- Steadies a small robot's forearm on the side opposite the elbow motor.
- Datum: the elbow axis.
- On the axis: an M2 screw clamps a small ball bearing and its shim against this part.
- Below: a plastic wrist housing. Its neck lies 22 to 29 mm below the axis, 18 mm wide at the top and flaring to 30 mm toward the back of the arm; two 2.2 mm tapping screws enter it 25.5 mm down, 5 mm to each side.
- Room: 2.5 mm between the bearing's shim and the elbow motor's case.
- Load: forearm, hand and a 30 g object, about 1 N together, with knocks in falls.
- Four a year, for left and right arms alike.

There is 2.5 mm of room and a thread to find in it, which settles the thickness. At 2 mm the M2 pivot screw gets five turns straight in the sheet and the motor's case is still 0.5 mm away. With a 1.6 mm nut, even 1.2 mm sheet would not fit there.

The load is about 1 N, so the rest follows the neighbours. The plate is flat 5052, laser-cut, with a 6 mm radius round the elbow. It widens to 18 mm to match the top of the housing's neck and ends level with the neck's foot, 29 mm below the axis. The flare behind stays uncovered, as both screws lie within the 18 mm. The two housing screws have 2.4 mm clearance holes.

The outline is symmetrical and nothing is countersunk, so the same plate fits either arm.

The part in CadQuery (millimetres):

```python
"""Forearm inner plate. The elbow axis is at z = -47, and the face toward the motor is x = 0."""

import cadquery as cq

THICK = 2
M2 = 2
CLEAR = {M2: 2.4}
ELBOW_Z = -47
FOREARM_END, FOREARM_HALF = -76, 9
FOREARM_SCREWS = [(-5, -72.5), (5, -72.5)]


def both_sides(corners):
    """The corners of one half of an outline, followed by their mirror images in u."""
    return [*corners, *[(-u, v) for u, v in reversed(corners)]]


half = 6
elbow = cq.Workplane("YZ", origin=(0, 0, ELBOW_Z)).circle(half).extrude(-THICK)

plate = (
    cq.Workplane("YZ")
    .polyline(both_sides([(half, ELBOW_Z), (FOREARM_HALF, FOREARM_END + 8), (FOREARM_HALF, FOREARM_END)]))
    .close()
    .extrude(-THICK)
    .edges("|X").edges(">>Z[-2]").fillet(3)
    .edges("|X").edges("<Z").fillet(1.5)
    .union(elbow)
    .copyWorkplane(cq.Workplane("YZ"))
    .pushPoints([(0, ELBOW_Z)])
    .circle(M2 / 2)
    .cutBlind(-THICK)
    .copyWorkplane(cq.Workplane("YZ"))
    .pushPoints(FOREARM_SCREWS)
    .circle(CLEAR[M2] / 2)
    .cutBlind(-THICK)
)

result = plate
```
